- Job: back and sides of a small ukulele. It encloses the air and carries the top and neck.
- Datum: centre of the neck joint, at the top's outer face; x toward the tail, z toward the back.
- Top: 2 mm plywood, flush with the rim and glued all round. Under it lie 115 mm braces at x = 40 and 106 and a plate 120 mm wide from x = 160 to 204.
- Neck: flat heel face at x = 0, 43 mm wide and 40 mm deep. Its key is 3 mm long and 28 mm deep, and narrows from 22 to 16 mm, with 4 mm corners.
- Neck screw: 3.5 mm, head 6.6 mm, driven from inside at z = 34.5. Its head leans 10° toward the open front.
- Load: 180 N of string pull, with 1.5 N m opening the heel joint at its deep end.
- Room: 310 mm long, 210 mm wide, 74 mm deep.
- Grained outside, proof against damp; 50,000 a year.

Damp and volume both point to one injection moulding in ABS, open at the front. The wall is 3 mm thick. The sides have 3° of draft, so that the grain releases, and the back is arched, which stiffens it without ribs.

The outline is 246 mm long, with bouts of 126 and 183.5 mm and a waist of 117 mm. That leaves room for both braces and the plate. A ledge is cut 2 mm deep into the rim for the top and leaves a 1 mm lip to hide its edge.

The heel needs an upright face, but over 40 mm the drafted end wall falls back by 2.1 mm. A pad makes up the difference and is cored from inside. Its notch follows the key with 0.15 mm of gap. A small ramp seats the screw head square to its leaning axis, and the hole behind it flares for the same reason.

The sprue enters the middle of the back, where a sunk 25 mm disc keeps its stub from standing proud.

The model, in FreeCAD:

```python
"""Shell."""

import FreeCAD as App
import Part
from FreeCAD import Vector
from math import copysign, cos, radians, sin, tan

WALL = 2.5
GRAIN_DRAFT = 3
KEY_GAP = 0.15
END_FLAT = 22  # half width of the flat under the heel
BOUTS = [(41, 87), (110, 17), (50, -51), (133, 18), (70, 94)]  # radius and turn of each arc
BACK_EDGE = 8
GATE_X, GATE_MARK, GATE_SINK, SPRUE = 120, 25, 1.5, 3.5
DEPTH, ARCH_ALONG, ARCH_ACROSS = 62, 700, 260  # crown and radii of the back
SHELL_WALL, LIP = 3, 1
HEEL_HEIGHT = 40  # depth of the heel's flat face, and so of the pad
KEY_WIDE, KEY_NARROW, KEY_HEIGHT, KEY_CORNER = 22, 16, 28, 4
NECK_SEAT_X, NECK_SEAT_Z, NECK_SEAT_WIDTH = 4.2, 34.5, 8
NECK_SCREW_HOLE = (3, 2, 5)  # outer radius, inner radius and length; it flares, since the screw leans
PAD_DRAFT, PAD_LEAN = 1, 6  # of its inner face, and of its flanks
HEAD_ANGLE = 10
PLY = 2
NECK_SEAT = App.Placement(
    Vector(NECK_SEAT_X, 0, NECK_SEAT_Z), App.Rotation(Vector(0, 1, 0), HEAD_ANGLE)
)  # leans toward the open rim


def polar(radius, angle):
    return radius * cos(radians(angle)), radius * sin(radians(angle))


def body_outline(inset=0, z=0):
    points, heading = [(inset, -END_FLAT)], -90
    for radius, turn in BOUTS:
        x, y = points[-1]
        bend = copysign(radius, turn) - inset
        for part in (turn / 2, turn):  # middle and end of the arc
            dx, dy = polar(2 * bend * sin(radians(part / 2)), heading + part / 2)
            points.append((x + dx, y + dy))
        heading += turn
    x, y = points[-1]
    tip = (x - y * tan(radians((90 - heading) / 2)), 0)
    points += [tip] + [(x, -y) for x, y in reversed(points)]

    points = [Vector(x, y, z) for x, y in points]
    edges = [
        Part.Arc(start, middle, end).toShape()
        for start, middle, end in zip(points[0::2], points[1::2], points[2::2])
    ]
    edges.append(Part.LineSegment(points[-1], points[0]).toShape())
    return Part.Wire(edges)


def drafted_body(inset, height):
    """The outline drawn up from the rim, narrowing by the draft."""
    top_inset = inset + height * tan(radians(GRAIN_DRAFT))
    return Part.makeLoft([body_outline(inset), body_outline(top_inset, height)], True, True)


def bowl(inset=0):
    """The solid form of the body, or of the room inside it."""
    axis = DEPTH - ARCH_ALONG
    arc = [polar(ARCH_ACROSS - inset, angle) for angle in range(65, 120, 10)]
    arc = [Vector(GATE_X, x, y + DEPTH - ARCH_ACROSS) for x, y in arc]
    crown = Part.BSplineCurve()
    crown.interpolate(arc)
    sides = Part.makePolygon(
        [arc[-1], Vector(GATE_X, arc[-1].y, -1), Vector(GATE_X, arc[0].y, -1), arc[0]]
    )
    profile = Part.Face(Part.Wire([crown.toShape()] + sides.Edges))
    centre, across = Vector(GATE_X, 0, axis), Vector(0, 1, 0)
    arch = profile.revolve(centre, across, 30).rotated(centre, across, -15)

    body = drafted_body(inset, DEPTH + 1).common(arch)
    back = max(body.Faces, key=lambda face: face.CenterOfMass.z)
    return body.makeFillet(BACK_EDGE - inset, back.Edges)


def upright_face(points):
    return Part.Face(Part.makePolygon([Vector(0, y, z) for y, z in points]))


def heel_key(grow=0):
    """The heel's tapered key; it runs on past the face."""
    wide, narrow, height = KEY_WIDE / 2 + grow, KEY_NARROW / 2 + grow, KEY_HEIGHT + grow
    key = upright_face(
        [(-wide, -1), (wide, -1), (narrow, height), (-narrow, height), (-wide, -1)]
    ).extrude(Vector(NECK_SEAT_X, 0, 0))
    corners = [e for e in key.Edges if e.BoundBox.XLength > 1 and e.BoundBox.ZMin > 0]
    return key.makeFillet(KEY_CORNER + grow, corners)


def heel_pad(inset=0):
    """The upright, smooth face on the drafted end of the shell, to which the heel is bonded."""
    wide, height = END_FLAT - inset, HEEL_HEIGHT - inset
    narrow = wide - height * tan(radians(PAD_LEAN))
    return upright_face([(-wide, 0), (wide, 0), (narrow, height), (-narrow, height), (-wide, 0)])


def neck_socket():
    """The notch for the heel's key, and the screw hole behind it."""
    hole = Part.makeCone(*NECK_SCREW_HOLE, Vector(0, 0, NECK_SEAT_Z), Vector(1, 0, 0))
    return heel_key(KEY_GAP).fuse(hole)


def gate_cone(bottom, top, height, z):
    return Part.makeCone(bottom, top, height, Vector(GATE_X, 0, z), Vector(0, 0, 1))


shell = bowl()  # the fine grain that the mould gives it is drawn smooth
shell = shell.fuse(heel_pad().extrude(Vector(SHELL_WALL, 0, 0)))
shell = shell.cut(bowl(SHELL_WALL))
shell = shell.cut(drafted_body(LIP, PLY))  # ledge for the top

# keeps the wall even
gate_z = DEPTH - GATE_SINK
shell = shell.fuse(gate_cone(GATE_MARK / 2, GATE_MARK / 2 + SHELL_WALL, SHELL_WALL, gate_z - SHELL_WALL))

# sunk gate mark and the stub of the sprue
shell = shell.cut(
    gate_cone(GATE_MARK / 2 - GATE_SINK, GATE_MARK / 2 + GATE_SINK, 2 * GATE_SINK, gate_z)
).fuse(gate_cone(SPRUE / 2 + GATE_SINK, SPRUE / 2, GATE_SINK, gate_z))

# cores the pad
core = heel_pad(WALL).extrude(Vector(SHELL_WALL, 0, 0))
core.Placement = App.Placement(Vector(SHELL_WALL, 0, 0), App.Rotation(Vector(0, 1, 0), PAD_DRAFT))
shell = shell.cut(core)

# ramp that seats the neck screw
ramp = Part.makeBox(
    WALL,
    NECK_SEAT_WIDTH,
    NECK_SEAT_WIDTH,
    Vector(-WALL, -NECK_SEAT_WIDTH / 2, -NECK_SEAT_WIDTH / 2),
)
ramp.Placement = NECK_SEAT
shell = shell.fuse(ramp)
shell = shell.cut(neck_socket())

result = shell.removeSplitter()
Part.show(result)
```
